Behind a soil rotor's central gearbox a bent tube guards the drive. This part ties the tube to the gearbox and takes the ground when the tiller is set down too hard. Positions are (back, up) from the rotor's axis, in mm, in the vehicle's mid-plane. Back runs along the tiller's arm and up is square to it; the arm slopes 18° down to the rear as drawn, and 22° when the skid touches level ground.

- Mounting flange: rear face at 59.5, from 52 below to 52 above the axis.
- Tube: 44.45 across, upright, centre at 130 back; its straight part runs from 26 above to its open end at 34 below.
- Gearbox underside: 50 below.
- Tines turn at 170 radius on both sides, from 56 off the mid-plane.
- Load: 850 N upward at about 142 back; some 400 N sideways from stones.
- Abrasive wet soil. Two a year.

The space between the tines is narrow and full of soil, so the part should be thin across and deep in the mid-plane. One laser-cut plate of 9.53 mm S235 does it, welded to flange and tube.

Its upper part fills the gap between them, with a 52 mm seam on the flange and 60 mm on the tube. Below, it runs under the tube's open end, so a blow from the ground goes straight up into the tube.

The lower edge is the skid. It falls from 60 mm below the axis at the back to 82 mm at its front tip, well under the gearbox. That is a slope of 17° against the arm's 22°, so on level ground the heel lands first and the tip stays 6 mm up.

At the flange 850 N on an 82 mm lever is 70 N m, or 16 MPa on the 52 mm height. A 400 N side blow on the heel gives 42 MPa across the plate. It also lands 60 mm below the seam's middle and twists the plate with 24 N m, or 17 MPa in shear: 51 MPa together, against the steel's 235. The rest of the thickness is there to wear.

The model, in OpenSCAD:

```openscad
// Guard web. Joins the guard to its flange, and ends in the skid.
//
// x runs back along the tiller's arm from its hinge, y up and square to it; the rotor's axis lies at ROTOR.

$fn = 96;

THICK = 9.53;
BOX_HALF = 50;
ROTOR = [246, -14];
GUARD_D = 44.45;
GUARD_U = 376;
GUARD_V = 84;
GUARD_END = -48;
GUARD_BEND = 72; // the tightest that this tube bends

function polar(r, angle, centre = [0, 0]) = centre + r * [cos(angle), sin(angle)];

function bearing_to(a, b) = atan2(b[1] - a[1], b[0] - a[0]);

// The arc of radius r that rounds the corner p between a and b.
function corner(a, p, b, r) =
    let (
        heading = bearing_to(a, p),
        turn = (bearing_to(p, b) - heading + 540) % 360 - 180,
        side = 90 * sign(turn),
        back = r * tan(abs(turn) / 2),
        start = polar(back, heading + 180, [p[0], p[1]]),
        centre = polar(r, heading + side, start),
        steps = ceil($fn * abs(turn) / 360)
    )
    [for (i = [0 : steps]) polar(r, heading - side + turn * i / steps, centre)];

// A polygon with its corners rounded, each by its own third number.
module outline(points) {
    n = len(points);
    polygon([
        for (i = [0 : n - 1])
            let (p = points[i])
            each len(p) > 2
                ? corner(points[(i + n - 1) % n], p, points[(i + 1) % n], p[2])
                : [p]
    ]);
}

face = ROTOR[0] + BOX_HALF + THICK;
tube = GUARD_U - GUARD_D / 2;
shape = [
    [face, GUARD_V - GUARD_BEND],
    [tube, GUARD_V - GUARD_BEND],
    [tube, GUARD_END],
    [tube + GUARD_D, GUARD_END],
    [tube + 34, -74, 10],
    [310, -98, 2],
    [338, -58],
    [338, -40, 5],
    [face, -40]
];

linear_extrude(height = THICK, center = true)
    outline(shape);
```
